A lockable, see-through door is needed for the front of a display case.

The doorway is 84 × 320 mm; its centre is the datum. The door must shut flush with the wall's outer face, against stops that lie 3 mm behind that face and reach 12 mm into the doorway at top and bottom.

Two hinges have their pins at x = 42, 3 mm in front of the wall, 112.5 mm above and below centre. Their leaves, 32 mm high and reaching 15 mm from the pin, are cemented to the door's outer face. A cam lock with a standard 19 × 16 mm double-D barrel sits at x = -23, y = 0, flats upright, held by a nut. Its cam catches on a block at the left jamb, whose edge is at x = -38.

A locked door must stand a 50 N tug at the lock. It works in dry shops at up to 35 °C. We need 1,000 a year, and hands will touch every edge.

Flush with the wall and 3 mm in front of the stops: that makes it 3 mm clear acrylic sheet. Acrylic gives the view and takes cement for the hinge leaves. Laser cutting leaves glossy edges, so they need no polishing. It also leaves stress in them, and they would craze where the hinge cement touches them; so the cut door is annealed before cementing, for 2 hours at 80 °C, and cooled slowly.

The door is 82 × 318 mm, with 1 mm of gap all round; it is shimmed to that gap while the hinges are cemented. The corners have a 1 mm radius, because they are touched. The stops lap it by 11 mm at top and bottom.

The lock's hole is a double-D of 19.4 × 16.4 mm. The 0.4 mm of play lets the barrel in, and the flats keep it from turning with the key. Nearly 10 mm of sheet remains between the hole and the free edge.

In a 50 N tug the cam takes about 40 N straight into the jamb (50 × 65 / 80). Only some 10 N reaches the hinges through the sheet.

CAD program (OpenSCAD, mm):

```openscad
// Door.

$fn = 96;

T = 3;                      // thickness of the sheet
CUT_PLAY = 0.4;             // of a laser-cut hole round a bought part
CLEAR_H = 320;
OPENING = 84;
DOOR_GAP = 1;
LOCK_X = -23;
LOCK_D = 19;                // the standard 19 x 16 double-D of cam locks
LOCK_FLATS = 16;

module double_d(d, flats, play = 0) {
    intersection() {
        circle(d = d + play);
        square([flats + play, 2 * d], center = true);
    }
}

linear_extrude(T)
    difference() {
        offset(r = 1) offset(delta = -1)
            square([OPENING - 2 * DOOR_GAP, CLEAR_H - 2 * DOOR_GAP], center = true);
        translate([LOCK_X, 0])
            double_d(LOCK_D, LOCK_FLATS, CUT_PLAY);
    }
```
